The fixed jaw of a crate gripper is a vertical plate that hangs from a horizontal flange. The grip tries to open the corner between them, and one of these parts at each edge of the jaw has to stop that.

- Jaw plate: S355, 6 mm thick, 170 wide. Two ribs, 26 x 4, run down its far side at the edges, but do not reach the flange.
- Flange: S355, 10 mm thick; it reaches 86 mm from the jaw plate's inner face.
- Load: 900 N pushes the jaw outward, 245 mm below the flange's underside, 500,000 times.
- Room: a turning crate passes 42 mm from the jaw plate's inner face.
- Quantity: 20 a year.

At the flange the corner carries 900 x 245 = 220 N m. The ribs end there, so the 6 mm jaw plate alone would see 220,000 / 1,020 = 216 MPa. Two webs, 28 mm deep and 6 mm thick, bring that down to about 60 MPa.

They are cut by laser from S355, like the plates that they are welded to. The depth of 28 mm leaves 14 mm to the turning crate.

Each web runs 60 mm down the jaw, in line with a rib on the far side, so the ribs take over the moment where the web ends. It keeps its full depth all the way; a triangle would have thinned out before that. The price is an abrupt end, where the weld's toe is the jaw's most stressed spot, so the toe is ground to a smooth blend. The free corner has an 8 mm radius.

The model, in CadQuery:

```python
"""Gusset."""

import cadquery as cq

JAW_T = 6
GUSSET_W, GUSSET_H, GUSSET_R = 28, 60, 8

result = (
    cq.Workplane("XY")
    .box(GUSSET_W, GUSSET_H, JAW_T, centered=False)
    .translate((0, -GUSSET_H, 0))
    .edges("|Z and >X and <Y")
    .fillet(GUSSET_R)
)
```
